- Joins a motor to a harmonic gearbox and holds the gearbox's input bearing. Heights run from the motor's face.
- Motor: 60 mm square frame, spigot 36 h7 up to 4 high, four M4 screws on a 70.7 circle from 0°, O-ring 39 x 2 at the face.
- Input bearing: 37 outside, 33.4 inside its outer ring, from 7 to 14. A loose retainer, 47.5 across, lies behind it.
- A 30 mm retaining ring turns between 5.7 and 6.9.
- Gear housing: face at 18.5, register 47.99 across and 3.1 high, flange 79. It has M4 threads on a 71 circle at 45°, 135°, 225° and 315°.
- Eight M4 bolts on the same circle, from 22.5°, run through to the robot. Heads are 7 x 4.
- Motor, bearing and gear must share one axis. Motor torque is 0.64 N m.
- At most 0.25 kg; dusty indoor use; 1,500 a year.

Three neighbours must share an axis, so the 36, 37 and 48 mm bores are turned in one chucking. Aluminium 6061 keeps about 61 cm³ to 0.17 kg; steel would weigh 0.48. Black anodising protects it.

The bearing rests on a shoulder of 35 mm bore. That supports its outer ring and leaves 2.5 mm round the turning retaining ring.

The motor frame's flat sides stand 30 mm from the axis, and the heads of the through bolts come in to 29.3, measured square to them. Those heads therefore sink into pockets 4.5 deep, milled open to the rim, and the four adapter screws get the same pockets. This leaves 14 mm under each head, so an M4 x 20 enters the housing by 6.

The motor's threads, 8 deep, fall in the solid between the groups of pockets. A face groove 1.5 deep squeezes the 2 mm O-ring by a quarter.

The part in build123d (millimetres):

```python
"""Motor adapter."""

import math
from build123d import *

FLANGE_D = 79
ADAPTER_H = 18.5
EDGE = 0.5
LEAD = 0.3
BREAK = 0.2
MOTOR_SPIGOT_D = 36
MOTOR_SQUARE = 50
MOUNT_HOLES = (71, 8, 22.5)  # the user's M4 bolts pass through adapter and flange
ADAPTER_SCREWS = (71, 4, 45)
MOTOR_THREADS = (MOTOR_SQUARE * math.sqrt(2), 4, 0)  # M4
M3, M4, M5 = 3, 4, 5
CLEAR = {M3: 3.4, M4: 4.5, M5: 5.3}
PITCH = {M3: 0.5, M4: 0.7, M5: 0.8}
MOTOR_THREAD_L = 8
MOTOR_SINK_D = 4.8
RUN_OUT = 3  # pitches of drilled hole under a blind thread
POCKET_W, POCKET_H, POCKET_CORNER = 8.5, 4.5, 0.6
OPENING_D, OPENING_H, OPENING_EDGE = MOTOR_SPIGOT_D, 5, 0.5  # H7, centres the motor
SHOULDER_D, SHOULDER_H = 35, 1  # under the input bearing's outer ring
REGISTER_D = 48
MOTOR_GROOVE = (39.5, 44.5, 1.5)  # inside, outside, depth
INPUT_BEARING_D, INPUT_BEARING_W = 37, 7  # 61805 C3, open
Z_INPUT_BEARING = 7
Z_RETAINER = Z_INPUT_BEARING + INPUT_BEARING_W


def section(*corners):
    """Half section of a turned piece through corners (diameter, z), (diameter, z, "C", chamfer) or (diameter, z, "R", radius)."""
    with BuildSketch(Plane.XZ) as sketch:
        with BuildLine():
            Polyline([(d / 2, z) for d, z, *_ in corners], close=True)
        make_face()
        for d, z, kind, size in sorted((c for c in corners if len(c) == 4), key=lambda c: c[3]):
            corner = sketch.vertices().sort_by_distance((d / 2, z, 0))[0]
            chamfer(corner, size) if kind == "C" else fillet(corner, size)
    return sketch.sketch


def polar(r, angle):
    return r * math.cos(math.radians(angle)), r * math.sin(math.radians(angle))


def angles(count, first=0):
    return [first + 360 * k / count for k in range(count)]


def spots(circle):
    d, count, first = circle
    return [polar(d / 2, a) for a in angles(count, first)]


def at(circle, z, flipped=False):
    """The places of a hole circle at height z; flipped ones are entered from below."""
    return [Location((x, y, z), (180 * flipped, 0, 0)) for x, y in spots(circle)]


def blind_thread(d, length, sink_d):
    """A tapped hole at each current location, with its countersink and the drilled run-out below it."""
    CounterSinkHole(d / 2, sink_d / 2, length, 90)
    Hole((d - PITCH[d]) / 2, length + RUN_OUT * PITCH[d])


groove_in, groove_out, groove_h = MOTOR_GROOVE
pocket_l = FLANGE_D - MOUNT_HOLES[0] + POCKET_W
with BuildPart() as adapter:
    revolve(section(
        (OPENING_D, 0, "C", OPENING_EDGE), (groove_in, 0), (groove_in, groove_h), (groove_out, groove_h), (groove_out, 0),
        (FLANGE_D, 0, "C", EDGE), (FLANGE_D, ADAPTER_H, "C", EDGE), (REGISTER_D, ADAPTER_H, "C", EDGE), (REGISTER_D, Z_RETAINER, "R", BREAK),
        (INPUT_BEARING_D, Z_RETAINER, "C", LEAD), (INPUT_BEARING_D, Z_INPUT_BEARING, "R", BREAK),
        (SHOULDER_D, Z_INPUT_BEARING), (SHOULDER_D, Z_INPUT_BEARING - SHOULDER_H), (OPENING_D, OPENING_H)), Axis.Z)
    # Twelve open pockets for screw heads, in four groups of three
    with BuildSketch(mode=Mode.PRIVATE) as rim:
        Circle(FLANGE_D / 2)
        for d, count, first in (MOUNT_HOLES, ADAPTER_SCREWS):
            with PolarLocations(d / 2 + pocket_l / 2, count, first):
                SlotCenterToCenter(pocket_l, POCKET_W, mode=Mode.SUBTRACT)
        fillet([v for v in rim.vertices() if math.hypot(v.X, v.Y) > FLANGE_D / 2 - 0.01 and abs(v.Y) > 0.01], POCKET_CORNER)
    with BuildSketch():
        Circle(FLANGE_D)
        add(rim.sketch, mode=Mode.SUBTRACT)
    extrude(amount=POCKET_H, mode=Mode.SUBTRACT)
    with Locations(*at(MOUNT_HOLES, ADAPTER_H), *at(ADAPTER_SCREWS, ADAPTER_H)):
        Hole(CLEAR[M4] / 2)
    with Locations(*at(MOTOR_THREADS, 0, flipped=True)):
        blind_thread(M4, MOTOR_THREAD_L, MOTOR_SINK_D)

result = adapter.part
```
